The upper arm of a surgical robot is an aluminium fork, open above and below round its elbow motor, and twists too easily. A closing piece is wanted for each opening.

- The fork offers two parallel edges in one plane, each 8 mm wide, 76 mm apart inside. They are flat for 76 mm along the arm. Each has three M3 holes along its middle, 7, 38 and 69 mm from the shoulder end of the flat, tapped for 5 mm of screw.
- One of the fork's two cheeks has an 88 mm hole for the motor, which leaves 12 mm of that cheek at each edge.
- A 5 mm cross wall joins them, 68 to 73 mm from the shoulder end of that flat.
- The motor stays 13 mm below the plane.
- Wiring crosses above; 4 mm of height is free. It leaves the fork on the shoulder side of the flat, which must stay open.
- Twist: up to 60 N m, both ways.
- Dry, under a cover, never removed.
- 600 a year.

Two separate cheeks resist twist poorly; a closed tube resists it well. This sheet has to pass shear from one edge to the other and nothing else. With a tube about 84 × 115 mm, 60 N m gives 60,000 ÷ (2 × 9,660) = 3.1 N/mm, or 1 MPa in a 3 mm sheet. Thinner metal would carry that, but 3 mm takes countersunk M3 heads fully, and the wiring needs them flush.

The motor's hole interrupts the tube's wall in one cheek, so the fork stays less stiff than a whole tube. There 3.1 × 115 = 357 N pass through two strips, 8 × 12 mm at their narrowest. Even with the hole's full radius as the lever, each sees 178 × 44 ÷ (8 × 12² ÷ 6) = 41 MPa; 6061-T6 yields at about 240.

The sheet is 74 × 92 mm, 6061 like the fork, so both expand alike. It covers the full width of both edges and the cross wall. Epoxy carries the shear at about 0.4 MPa, so the surface stays bare. Six M3 screws, three along each edge, press the joint while it cures and back it up afterwards.

It is laser cut, with 4 mm corners, then countersunk.

CAD program (CadQuery, mm):

```python
"""Fork web, drawn in place on the upper opening. X runs along the arm from the shoulder's axis, and the flat begins at x = 181; the edges' plane is y = 56, and +Y points out of the fork."""

import cadquery as cq

CLEAR = {3: 3.4, 4: 4.5, 5: 5.5, 6: 6.6, 8: 9, 10: 11}


def countersunk(places, size):
    """For ISO 10642, whose head then lies 0.1 deep."""
    return places.cskHole(CLEAR[size], 2 * (1.12 * size + 0.1), 90)


FORK_IN = 38
FORK_OUT = 46
RIB = (249, 254)
FORK_HIGH, WEB, WEB_ENDS = 56, 3, (182, RIB[1] + 2)  # two bonded webs close the fork round its motor, against twist
WEB_SCREWS = [(s * (FORK_IN + FORK_OUT) / 2, x) for x in (WEB_ENDS[0] + 6, sum(WEB_ENDS) / 2, WEB_ENDS[1] - 6) for s in (1, -1)]  # (z, x)


def make_fork_web():
    web = (
        cq.Workplane("ZX", origin=(sum(WEB_ENDS) / 2, FORK_HIGH, 0))
        .rect(2 * FORK_OUT, WEB_ENDS[1] - WEB_ENDS[0])
        .extrude(WEB)
        .edges("|Y")
        .fillet(4)
    )
    top = cq.Workplane("ZX", origin=(0, FORK_HIGH + WEB, 0))
    return countersunk(web.copyWorkplane(top).pushPoints(WEB_SCREWS), 3)


result = make_fork_web()
```
